A packed exhaust silencer on a small two-stroke aircraft has an aluminium sleeve, 52 mm outside and 49 inside. This part closes its inlet end and ties the sleeve to the gas tube. From the sleeve's end as zero, three 3.4 mm holes lie 7 mm along it, evenly spaced, and the glass-wool packing starts at 12.5 mm. An 18 mm steel tube runs through on the axis. Welded round it, outside the sleeve, is a flange of 44 mm with six 3.4 mm holes on a 34 mm circle. Hot gas and vibration act on the joint, which is opened to renew the packing; 120 a year.

It touches the hot tube and holds threads that must come undone again, so I turn it from 304 bar: aluminium threads would suffer from heat and repeated opening.

A 52 mm rim, 4 mm thick, stops against the sleeve's end, flush with its outside. A 48.5 mm spigot enters 12 mm, with a quarter of a millimetre of play all round, and ends just short of the packing. Three radial M3 threads at 7 mm take the sleeve's screws.

The tube passes through an 18.1 mm bore. Round it the floor is 10 mm thick, because six M3 threads for the flange go 7 mm deep, and their drill points still leave about 1.5 mm, so no gas leaks along the screws. Beyond the floor the spigot is hollowed to 41 mm to save weight. Its wall of 3.75 mm is enough for the radial threads.

CAD program (OpenSCAD, mm):

```openscad
// Inlet cap.

$fn = 96;
eps = 0.01;

SILENCER_D = 52;
RIM_D = 48.5;
BORE_D = 18.1;
RECESS_D = 41;

BOTTOM = -4;
FLOOR = 6;
TOP = 12;
edge = 0.5;

CAP_SCREWS = [for (k = [0:2]) 90 + 120 * k];
CAP_SCREW_Z = 7;
INLET_SCREWS = [for (k = [0:5]) 60 * k];
INLET_SCREW_R = 17;

// Blind thread, with its tap drill two pitches deeper.
module tapped(m, pitch, depth) {
    core = m - pitch;
    deep = depth + 2 * pitch;
    rotate_extrude()
        polygon([
            [0, -eps], [m / 2, -eps], [m / 2, depth],
            [core / 2, depth], [core / 2, deep], [0, deep + 0.18 * core]
        ]);
}

// A body of revolution from its stepped outside and its stepped bore.
module turned() {
    rotate_extrude()
        polygon([
            // outside
            [SILENCER_D / 2 - edge, BOTTOM],
            [SILENCER_D / 2, BOTTOM + edge],
            [SILENCER_D / 2, -edge],
            [SILENCER_D / 2 - edge, 0],
            [RIM_D / 2, 0],
            [RIM_D / 2, TOP - edge],
            [RIM_D / 2 - edge, TOP],
            // bore
            [RECESS_D / 2 + edge, TOP],
            [RECESS_D / 2, TOP - edge],
            [RECESS_D / 2, FLOOR],
            [BORE_D / 2 + edge, FLOOR],
            [BORE_D / 2, FLOOR - edge],
            [BORE_D / 2, BOTTOM + edge],
            [BORE_D / 2 + edge, BOTTOM]
        ]);
}

difference() {
    turned();

    for (angle = CAP_SCREWS)
        rotate([0, 0, angle])
            translate([SILENCER_D / 2, 0, CAP_SCREW_Z])
                rotate([0, -90, 0])
                    cylinder(d = 3, h = 7);

    for (angle = INLET_SCREWS)
        rotate([0, 0, angle])
            translate([INLET_SCREW_R, 0, BOTTOM])
                tapped(3, 0.5, 7);
}
```
